- Carries all the electrical gear of a wall box, so that it can be fitted and wired on a bench, then put in whole.
- Datum: box centre, X right, Y up.
- Room: 244 mm wide, between Y -145 and 145.
- Box: 4.8 mm tapping screws at (±103, -95), (-103, 122), (103, 70). Four more bosses, without screws, bear on the panel's back at (-25, -40), (40, -40), (15, 92), (70, 117) and take the push of a screwdriver.
- Device rail: M4 screws from the front at (-80.5, -40) and (94.5, -40).
- Two insulating hoods: M4 screws from the front at (-34, 88), (72, 88), (-1.5, 117), (104.5, 117).
- Earth: an M5 stud at (90, -110), bonded to the panel.
- Up to six 5.7 mm cables are tied down at (-30, -108), running sideways, and at (-103, -50) and (-103, 55), running upward.
- Gear and wiring of about 1.5 kg, plus the push of a screwdriver. In a sealed IP65 box, built for rain. 20,000 a year.

Sheet steel gives a stiff base that can be earthed at one stud. Galvanised coil, 1 mm thick, needs no finish after stamping inside a sealed box.

The blank is 226 x 252 mm with 5 mm corners, from Y -120 to 132, so it clears the box on all sides.

One millimetre is too thin to tap for M4, so the six M4 places are 5.4 mm holes for self-clinching nuts pressed in from behind. The stud presses into a 5 mm hole in the same way. Screws into the box pass 5.5 mm holes, which leave 0.7 mm for the moulding's spread.

For the cables, the die raises three bridges, 22 mm long, 4 mm wide and 4 mm high. A tie passes under each, so there are no separate tie mounts to buy or fit.

CAD program (CadQuery, mm):

```python
"""Panel."""

import cadquery as cq

PANEL_T, PANEL_W, PANEL_H, PANEL_Y, PANEL_R, PANEL_HOLE = 1, 226, 252, 6, 5, 5.5
PANEL_SCREWS = [(-103, -95), (-103, 122), (103, -95), (103, 70)]  # clear of the wires
CLINCH_HOLE = 5.4  # for M4 self-clinching nuts
BRIDGE_L, BRIDGE_W, BRIDGE_H = 22, 4, 4
TIES = [(-30, -108, 90), (-103, -50, 0), (-103, 55, 0)]  # X, Y and the turn from upright
STUD_AT, STUD_D = (90, -110), 5
RAIL_PITCH = 25
RAIL_SLOTS = 8
ROW_X = 7
ROW_Y = -40
RAIL_SCREWS = [(ROW_X + side * (RAIL_SLOTS - 1) * RAIL_PITCH / 2, ROW_Y) for side in (-1, 1)]
BARS = [(19, 88), (51.5, 117)]  # middles of the two insulating hoods
SHROUD_FIX = 53
SHROUD_SCREWS = [(x + side * SHROUD_FIX, y) for x, y in BARS for side in (-1, 1)]

panel = (
    cq.Workplane("XY")
    .center(0, PANEL_Y)
    .rect(PANEL_W, PANEL_H)
    .extrude(PANEL_T)
    .edges("|Z")
    .fillet(PANEL_R)
    .faces(">Z")
    .workplane(origin=(0, 0, 0))
    .pushPoints(RAIL_SCREWS + SHROUD_SCREWS)
    .hole(CLINCH_HOLE)
    .pushPoints(PANEL_SCREWS)
    .hole(PANEL_HOLE)
    .pushPoints([STUD_AT])
    .hole(STUD_D)
)

ramp = [(-BRIDGE_L / 2, 0), (BRIDGE_H - BRIDGE_L / 2, BRIDGE_H), (BRIDGE_L / 2 - BRIDGE_H, BRIDGE_H), (BRIDGE_L / 2, 0)]
slot = cq.Workplane("XY").rect(BRIDGE_W, BRIDGE_L).extrude(PANEL_T)
bridge = (  # bridges for cable ties
    cq.Workplane("YZ")
    .polyline(ramp + [(y, z + PANEL_T) for y, z in reversed(ramp)])
    .close()
    .extrude(BRIDGE_W / 2, both=True)
)
for x, y, turn in TIES:
    panel = panel.cut(slot.rotate((0, 0, 0), (0, 0, 1), turn).translate((x, y, 0)))
    panel = panel.union(bridge.rotate((0, 0, 0), (0, 0, 1), turn).translate((x, y, 0)))

result = panel
```
